- Forms the left side and front end of a 210 × 170 mm lamp column and reflects the UV-C of the tubes round it. A right-hand piece closes the box, with a seam near one edge of each end.
- Datum: centre of the column's foot, x to the rear, y to the right.
- Trays close it at z = 0 and 1,338 mm. Each is screwed on with M4 at x = ±25 and ±75, y = −74, and at x = −94, y = ±45.
- Lamp holders are screwed on with M4 at z = 45 and 1,293: on the side at x = ±82, on each end at y = 0 and ±68.
- A carrier inside stands on the lower tray, screwed to it by its foot. Two M6 screws in the side, at x = 0, z = 322 and 351, hold it upright.
- Once the column is closed, nobody can hold nuts inside it.
- Load: 118 N·m at the foot; 20 a year.

Paint would absorb UV-C, so I use bare 5052 sheet. At 1.5 mm the closed box has a section modulus of about 66,000 mm³, and 118 N·m makes under 2 MPa. The thickness is there for stiff flat walls and firm threads.

The piece is an L in plan with a third, 28 mm strip folded in at the rear. That strip lies inside the other piece's end wall, as theirs lies inside my front wall. Six rivets, 180 mm apart, close each seam.

Flanges 18 mm wide turn in at top and bottom to meet the trays. They are mitred and stop short of the corners, so they fold without colliding.

Since nobody can hold nuts inside later, the holes for tray and holder screws take pressed-in nuts. At the front seam the nut is in the strip behind, so my wall has 5 mm clearance holes there. Two 6.6 mm holes serve the carrier.

The part in CadQuery (millimetres):

```python
"""Left column."""

import math

import cadquery as cq

SKIN = 1.5  # the column's sheet
CLEAR = {3: 3.4, 4: 4.5, 5: 5.5, 6: 6.6, 8: 9}  # clearance holes by thread
DECK_Z = 387
FLANGE, FLANGE_HOLE, LAP = 18, 11, 28  # inward flanges and seam laps
RIVET_HOLE = 4.1
TRAY_H = 35
COLUMN_L, COLUMN_W = 210, 170
HOLDER_SPAN = 1201  # between the faces of two G13 holders
PEDESTAL_H = 60
PEDESTAL_SCREW = 45
HOLDER_H = 8.5
SIDE_LAMP, END_LAMP = 82, 68  # from the middle of a side and of an end
COLUMN_Z = DECK_Z + TRAY_H
COLUMN_H = HOLDER_SPAN + 2 * (PEDESTAL_H + HOLDER_H)
COLUMN_FIXINGS = [(x, FLANGE_HOLE - COLUMN_W / 2) for x in (-75, -25, 25, 75)] + [(FLANGE_HOLE - COLUMN_L / 2, y) for y in (-45, 45)]  # of each half
SEAM_RIVETS = [COLUMN_H / 2 + 180 * k for k in (-2.5, -1.5, -0.5, 0.5, 1.5, 2.5)]
STAY_Z = (744, 773)  # two screws in the column's left face hold the ballast carrier
CLINCH_NUT = {4: (5.4, 7.9, 2), 6: (8.7, 11, 4)}  # shank, body, height
CLINCH_HOLE = CLINCH_NUT[4][0]


def holes(diameter, points, plane="XY", offset=0):
    """Cutters through one sheet, from the offset plane along its normal."""
    return cq.Workplane(plane).workplane(offset=offset).pushPoints(points).circle(diameter / 2).extrude(SKIN)


def flange_bend(workplane, run):
    """A quarter bend about the workplane's origin, from the wall round to the flange."""
    outer, inner, c = 2 * SKIN, SKIN, math.sqrt(0.5)
    return (
        workplane.moveTo(-outer, 0)
        .threePointArc((-outer * c, -outer * c), (0, -outer))
        .lineTo(0, -inner)
        .threePointArc((-inner * c, -inner * c), (-inner, 0))
        .close()
        .extrude(run)
    )


def flanged(sheet, length, width, height):
    """A wall at -y and one at -x, with mitred flanges turned in at top and bottom."""
    bend, x, y = 2 * SKIN, length / 2, width / 2
    gap, mitre = bend + 2, FLANGE - bend  # each flange stops short of the corner
    side = (
        cq.Workplane("XY")
        .polyline([(gap - x, bend - y), (x - gap, bend - y), (x - gap - mitre, bend - y + mitre), (gap - x + mitre, bend - y + mitre)])
        .close()
        .extrude(SKIN)
        .union(flange_bend(cq.Workplane("YZ", origin=(gap - x, bend - y, bend)), length - 2 * gap))
    )
    end = (
        cq.Workplane("XY")
        .polyline([(bend - x, gap - y), (bend - x, y - gap), (bend - x + mitre, y - gap - mitre), (bend - x + mitre, gap - y + mitre)])
        .close()
        .extrude(SKIN)
        .union(flange_bend(cq.Workplane("XZ", origin=(bend - x, y - gap, bend)), width - 2 * gap))
    )
    wall = sheet
    for flange in (side, end):
        wall = wall.union(flange).union(flange.mirror("XY", (0, 0, height / 2)))
    return wall


def column_half():
    """A reflector half; the holder screws at the seam pass through its end wall into the other half's lap."""
    levels = (PEDESTAL_SCREW, COLUMN_H - PEDESTAL_SCREW)
    side, end, lap = ("XZ", COLUMN_W / 2 - SKIN), ("YZ", -COLUMN_L / 2), ("YZ", COLUMN_L / 2 - 2 * SKIN)
    half_l, half_w = COLUMN_L / 2, COLUMN_W / 2
    bend = 2 * SKIN
    walls = (
        cq.Workplane("XY", origin=(0, 0, 2 * SKIN))
        .moveTo(-half_l, half_w - SKIN)
        .lineTo(-half_l, bend - half_w)
        .tangentArcPoint((bend, -bend))
        .lineTo(half_l - SKIN - bend, -half_w)
        .tangentArcPoint((bend, bend))
        .lineTo(half_l - SKIN, LAP - half_w)
        .lineTo(half_l - 2 * SKIN, LAP - half_w)
        .lineTo(half_l - 2 * SKIN, bend - half_w)
        .tangentArcPoint((-SKIN, -SKIN))
        .lineTo(bend - half_l, SKIN - half_w)
        .tangentArcPoint((-SKIN, SKIN))
        .lineTo(SKIN - half_l, half_w - SKIN)
        .close()
        .extrude(COLUMN_H - 4 * SKIN)
    )
    column = flanged(walls, COLUMN_L, COLUMN_W, COLUMN_H)
    for plane, diameter, points in (
        (("XY", 0), CLINCH_HOLE, COLUMN_FIXINGS),
        (("XY", COLUMN_H - SKIN), CLINCH_HOLE, COLUMN_FIXINGS),
        (side, CLINCH_HOLE, [(x, z) for x in (-SIDE_LAMP, SIDE_LAMP) for z in levels]),
        (end, CLINCH_HOLE, [(y, z) for y in (-END_LAMP, 0) for z in levels]),
        (end, CLEAR[4] + 0.5, [(END_LAMP, z) for z in levels]),
        (lap, CLINCH_HOLE, [(-END_LAMP, z) for z in levels]),
        (end, RIVET_HOLE, [(END_LAMP, z) for z in SEAM_RIVETS]),
        (lap, RIVET_HOLE, [(-END_LAMP, z) for z in SEAM_RIVETS]),
    ):
        column = column.cut(holes(diameter, points, *plane))
    return column


result = column_half().cut(holes(CLEAR[6], [(0, z - COLUMN_Z) for z in STAY_Z], "XZ", COLUMN_W / 2 - SKIN))
```
